Design the sliding core of a five-port air valve, 3,000 a year. Pilot air shifts it by 7 mm; when the pilot's signal drops it must return by itself.

Positions are along its axis from the body's middle:
- **Body:** 12 mm bore from −32 to 32. Supply opens at 0, the two outlets at ±9.5, the exhausts at ±18.7. The outlets' ring grooves are 4.9 mm wide, the others 5.9 mm.
- **Pilot end:** 19 mm bore with its floor at −47. The body side of this bore is vented.
- **Spring end:** closed and sealed, with a stop at 33.4.
- **Spring:** 5.6 mm outside, seated at 34.9. It is 20.5 mm long at rest and 13.5 mm shifted, and gives only 10 to 20 N.

At rest, supply feeds the outlet at −9.5 and the other outlet exhausts. Shifted, they swap. Air is 6 bar, at times 8. Seals are O-rings of 1.5 mm cord, greased.

The spring alone is too weak to rely on, so supply air helps the return. A cross hole between the middle seals leads it through a 3 mm bore to the closed spring end. There it pushes with 0.6 × π × 6² = 68 N. The pilot piston gives 0.6 × π × 9.5² = 170 N, which leaves 82 N for friction after air and spring.

The spool is turned from 6061 bar, 73.4 mm long, with an 18.7 mm piston head and an 11.8 mm shank.

Four seals sit on the shank, at −29.8, −13, 6 and 22.8 mm. The middle two stand 3.5 mm to one side of an outlet and travel to 3.5 mm past it, so they rest just clear of its ring groove. Between the seals the shank is cut to 8.5 mm for the air to pass.

All five seal grooves squeeze the cord by only 10%, so that it slides lightly. A pocket 12 mm deep holds the spring.

CAD program (build123d, mm):

```python
"""Spool."""

from collections import namedtuple
from math import ceil, radians, tan
from build123d import *

DOWN = (0, 0, -1)
FRONT = (0, -1, 0)
CUT = Mode.SUBTRACT
Holes = namedtuple("Holes", "kind d depth way places")  # kind: drill, flat, ream, bore, tap, port (tapped, with a flat floor), or lead (the cone that leads a seal into a bore)
G18, G14, GLAND = 9.73, 13.16, 20
PITCH = {3: 0.5, 4: 0.7, 5: 0.8, 6: 1, 8: 1.25, G18: 0.907, G14: 1.337, GLAND: 1.5}
SLIM_GROOVE = 1.85
LEAD_SLOPE = tan(radians(30))
BLOCK_L = 64
SPOOL_D = 12
SPOOL_STROKE = 7
STATION = 9.5
PILOT_D = 19
PILOT_DEPTH = 15
END_RECESS = 1.4
SPOOL_END = BLOCK_L / 2 + END_RECESS - SPOOL_STROKE
SPOOL_LANDS = [2.2 - BLOCK_L / 2, -STATION - SPOOL_STROKE / 2, STATION - SPOOL_STROKE / 2, SPOOL_END - END_RECESS - 2.2]
SPOOL_STEPS = [-BLOCK_L / 2 - PILOT_DEPTH, (PILOT_D - 0.3, 6 - BLOCK_L / 2 - PILOT_DEPTH), (SPOOL_D - 0.2, SPOOL_END)]
SPOOL_WAISTS = [(8.5, a + 2, b - a - 4) for a, b in zip(SPOOL_LANDS, SPOOL_LANDS[1:])]
SPOOL_GROOVES = [(PILOT_D - 2.7, SPOOL_STEPS[0] + 2, SLIM_GROOVE)] + [(SPOOL_D - 2.7, y - SLIM_GROOVE / 2, SLIM_GROOVE) for y in SPOOL_LANDS]  # squeezed 10%, to slide lightly
SPOOL_HOLES = [Holes("flat", 6, 12, DOWN, [(0, 0, SPOOL_END)]), Holes("drill", 3, SPOOL_END, DOWN, [(0, 0, SPOOL_END)]), Holes("drill", 2.5, 10, FRONT, [(0, 4.25, 1.5)])]


def pilot(h):
    """Diameter and depth of the drill that makes or prepares a hole."""
    if h.kind in ("tap", "port"):
        return round(h.d - PITCH[h.d] + 0.01, 1), h.depth + 1.6 * PITCH[h.d]
    return {"ream": (ceil(2 * h.d - 1) / 2 if h.d > 13 else round(h.d - 0.2, 1), h.depth + 0.6), "bore": (ceil(2 * h.d - 1) / 2, h.depth)}.get(h.kind, (h.d, h.depth))


def drill(table):
    for h in table:
        d, depth = pilot(h)
        point = d / 2 / tan(radians(59)) if h.kind in ("drill", "ream", "tap") else 0
        side = [(d / 2 + depth * LEAD_SLOPE, 0)] if h.kind == "lead" else [(h.d / 2, 0), (h.d / 2, h.depth), (d / 2, h.depth)]
        tool = spun(dict.fromkeys([(0, 0), *side, (d / 2, depth), (0, depth + point)]))
        with Locations(*[Plane(p, z_dir=h.way) for p in h.places]):
            add(tool, mode=CUT)


def rounded(points):
    """A polygon; a third number rounds that corner."""
    with BuildSketch() as sketch:
        with BuildLine():
            Polyline([p[:2] for p in points], close=True)
        make_face()
        for p in points:
            if p[2:]:
                fillet(sketch.vertices().sort_by_distance((*p[:2], 0))[0], p[2])
    return sketch.sketch


def spun(points):
    with BuildPart() as part:
        with BuildSketch(Plane.XZ):
            add(rounded(points))
        revolve()
    return part.part


def contour(steps, edge=0.4):
    """Radius and height along a shaft, from its start and the diameter and end of each step; outer corners are chamfered."""
    points, z, sizes = [], steps[0], [0, *(d for d, _ in steps[1:]), 0]
    for (d, end), before, after in zip(steps[1:], sizes, sizes[2:]):
        points += [(d / 2 - edge, z), (d / 2, z + edge)] if d > before else [(d / 2, z)]
        points += [(d / 2, end - edge), (d / 2 - edge, end)] if d > after else [(d / 2, end)]
        z = end
    return [(0, steps[0]), *points, (0, z)]


def groove(grooves):
    for root, z, width in grooves:
        add(ring(root, root + 12, width, z), mode=CUT)


def ring(bore, outside, height, z=0):
    return spun([(bore / 2, z), (outside / 2, z), (outside / 2, z + height), (bore / 2, z + height)])


with BuildPart() as part:
    add(spun(contour(SPOOL_STEPS)))
    groove(SPOOL_WAISTS + SPOOL_GROOVES)
    drill(SPOOL_HOLES)

result = part.part
```
